One of eight in a row, this pin pushes into the hub of a disposable optical sensor, bore about 3 mm, holds it and lights it through a fibre. From its lower end as datum, guides of 4.00 mm bore run from 12 to 17 mm and from 34 to 44 mm. Between them is a 7 mm bore with its floor at 17 and a stop at 21 mm; the pin must move up 2 mm against a 5.6 mm spring with a 4.6 mm inside diameter. The fibre comes in a polished ferrule of 1.98 mm, whose end must be flush with the datum and centred within 0.02 mm, and whose M4 x 0.5 union nut grips the last 3 mm of the pin. A jam can push with 150 N. Laboratory air, occasional buffer splashes, 1,200 a year.

Everything here is round and concentric, and buffer may splash it, so the pin is turned from 303 stainless.

The nose grows from 2.8 to 3.2 mm over 7 mm. That is 1.6° a side, shallow enough to hold by friction, and a 3 mm hub sits about halfway up. Above it the shank is 3.96 mm, to slide in both guides.

A 6.8 mm collar, 2 mm high, rests at 17 mm and carries the spring. The stop at 21 mm leaves exactly the 2 mm of travel.

The bore is 2.00 mm, reamed in the same chucking as the nose, so the ferrule is centred on the taper. Only the lower 21 mm or so is reamed; above that it is drilled to 2.35 mm, which shortens the reaming and lets the ferrule enter easily. The pin is 49 mm long, with thread on the last 4.5.

At the tip 3 mm² of steel remains. If one pin took the whole 150 N, that would be 50 MPa.

The model, in CadQuery:

```python
"""Pickup pin. A sensor's hub holds on the taper. The bore, reamed in the same chucking, centres the harness's polished ferrule within 0.02; its nut holds it flush with the tip."""

import math
import cadquery as cq

BAR_T = 5
PIN_D = 4
PIN_TIP = 3.2
PIN_OUT = 12
PIN_COLLAR = 6.8
PIN_COLLAR_H = 2
PIN_L = 49
PIN_BORE = 2
PIN_WAY = (2.35, 27.4)


def blind(top, d, depth):
    """A drilled hole with its point."""
    end = top - depth
    point = d / 2 * math.tan(math.radians(20))
    return (
        cq.Workplane("XZ")
        .polyline([(0, top), (d / 2, top), (d / 2, end), (0, end - point)])
        .close()
        .revolve(360, (0, 0, 0), (0, 1, 0))
    )


PIN_FIT, PIN_SEAT = PIN_D - 0.04, PIN_OUT + BAR_T
PIN_NOSE = [(2.8, 0), (PIN_TIP, 7), (PIN_TIP, PIN_OUT - 1), (PIN_FIT, PIN_OUT - 0.6), (PIN_FIT, PIN_SEAT), (PIN_COLLAR, PIN_SEAT), (PIN_COLLAR, PIN_SEAT + PIN_COLLAR_H)]  # diameter, height
PIN_STEM = [(PIN_FIT, PIN_SEAT + PIN_COLLAR_H), (PIN_FIT, PIN_L - 0.3), (PIN_FIT - 0.6, PIN_L)]


def turned(profile, bore):
    points = [(bore / 2, profile[0][1]), *[(d / 2, z) for d, z in profile], (bore / 2, profile[-1][1])]
    return cq.Workplane("XZ").polyline(points).close().revolve(360, (0, 0, 0), (0, 1, 0))


pin = turned(PIN_NOSE + PIN_STEM, PIN_BORE).cut(blind(PIN_L, *PIN_WAY))

result = pin
```
